A welding robot stands on a steel pedestal, and this part ties the pedestal to a concrete floor.

- Carries a square tube column, 381 mm outside, welded on at its centre.
- Eight upright gussets are welded on as well, two on each side of the column, 165 mm either side of its centre line. Their feet end 442.5 mm from the column's centre.
- Held by M16 floor anchors, which the installer sets from above.
- Total weight on it about 320 kg; tipping moment up to 5.3 kN m in any direction.
- Footprint at most 1,100 x 1,100 mm.
- Dry hall with grinding dust; people walk past it.
- 200 a year.

The anchors should stand well out from the column, with room for a spanner beside the gussets. I put eight on an 890 mm square, at its corners and the middles of its sides, in a plate 980 mm square.

Three anchors hold one side: 5,300 / 0.89 / 3 = 2.0 kN each, ignoring the weight. A corner anchor is 280 mm from the nearest gusset. If a strip 90 mm wide carries that alone, 19.05 mm plate sees about 102 MPa, while 10 mm plate would see about 370 MPa and yield.

Weldable S235 is plasma-cut to outline, so no tooling is needed. The holes are 18 mm, which gives the anchors 2 mm of play. The corners are cut off by 20 mm, and the top rim and hole mouths have 1 mm chamfers, as shoes and hands meet them. Paint follows welding.

The model, in CadQuery:

```python
"""Floor plate."""

import cadquery as cq

FLOOR_SIDE = 980
FLOOR_THICK = 19.05
FLOOR_CORNER = 20
ANCHOR_HALF = 445
ANCHOR_HOLE = 18
PLATE_CHAMFER = 1  # on the top rim and the hole mouths
ANCHORS = [p for p in ((a * ANCHOR_HALF, b * ANCHOR_HALF) for a in (-1, 0, 1) for b in (-1, 0, 1)) if p != (0, 0)]

result = (
    cq.Workplane("XY")
    .box(FLOOR_SIDE, FLOOR_SIDE, FLOOR_THICK, centered=(True, True, False))
    .edges("|Z")
    .chamfer(FLOOR_CORNER)
    .faces(">Z")
    .edges()
    .chamfer(PLATE_CHAMFER)
    .faces(">Z")
    .workplane(origin=(0, 0, FLOOR_THICK))
    .pushPoints(ANCHORS)
    .cskHole(ANCHOR_HOLE, ANCHOR_HOLE + 2 * PLATE_CHAMFER, 90)
)
```
